A robot's wrist turns on three small pivots, and one design should serve them all: 15 a year.

Each goes into a threaded M3 insert, 4 mm long and 4 mm across, that lies flush in a plastic part. Take the insert's face as zero. A plain acetal bush, 4 mm long with a 4.02 mm bore, turns on the pivot. At two places the bush starts at 0.15 mm and the pivot carries up to 90 N sideways, at the middle of the bush. At the third the load is below 20 N, but the bush must be able to slide 0.65 mm each way from its middle position and no further. There the outer end lies in a round recess of 8.5 mm. The pivot must come out with a hand tool, and must not squeeze the bush when it is tight.

To leave the bush free, the screw must tighten on a step of its own. The shank is 3.96 mm thick and 5.3 mm long: the 4 mm bush plus 0.65 mm each way. Its step lands on the metal insert, so the plastic is not squeezed. The 7.5 mm head keeps the bush on and fits the recess; a 1 mm slot takes a screwdriver.

Fifteen a year are turned from 303 bar, which machines well and doesn't rust. A relief, 2.3 mm thick and 1 mm long, lets the step seat fully.

The relief is also the weak section. If the step were loose, 90 N at 3.15 mm would give 284 N mm there, or 284 / 1.19 = 238 MPa, about the yield of annealed 303. The screw must therefore be tightened until the step seats and takes the bending, and then locked. On the bush, 90 N is 5.6 MPa.

The model, in build123d:

```python
"""Pivot screw."""

from build123d import *

PIVOT_D, PIVOT_PLAY, PIVOT_HEAD_D, PIVOT_HEAD_H, PIVOT_THREAD = 4, 0.04, 7.5, 3, 4
PIVOT_RELIEF_D, PIVOT_RELIEF_W, PIVOT_SLOT_W, PIVOT_SLOT_H, PIVOT_CHAMFER = 2.3, 1, 1, 0.8, 0.4
BUSH_L = 4
BEND_FLOAT = 0.65  # at the third place the bush slides so far each way from its middle position
PIVOT_SHOULDER = BUSH_L + 2 * BEND_FLOAT


def block(x0, x1, y0, y1, z0, z1, mode=Mode.ADD):
    with Locations(((x0 + x1) / 2, (y0 + y1) / 2, (z0 + z1) / 2)):
        Box(abs(x1 - x0), abs(y1 - y0), abs(z1 - z0), mode=mode)


shoulder = PIVOT_SHOULDER

head, shank, tip, c = PIVOT_HEAD_D / 2, (PIVOT_D - PIVOT_PLAY) / 2, -PIVOT_THREAD, PIVOT_CHAMFER
top = shoulder + PIVOT_HEAD_H
with BuildPart() as piece:
    with BuildSketch(Plane.XZ):
        Polygon((0, tip), (1.5 - c, tip), (1.5, tip + c), (1.5, -PIVOT_RELIEF_W), (PIVOT_RELIEF_D / 2, -PIVOT_RELIEF_W), (PIVOT_RELIEF_D / 2, 0), (shank, 0),
                (shank, shoulder), (head, shoulder), (head, top - c), (head - c, top), (0, top), align=None)
    revolve(axis=Axis.Z)
    block(-head - 1, head + 1, -PIVOT_SLOT_W / 2, PIVOT_SLOT_W / 2, top - PIVOT_SLOT_H, top, Mode.SUBTRACT)  # for the driver

result = piece.part
```
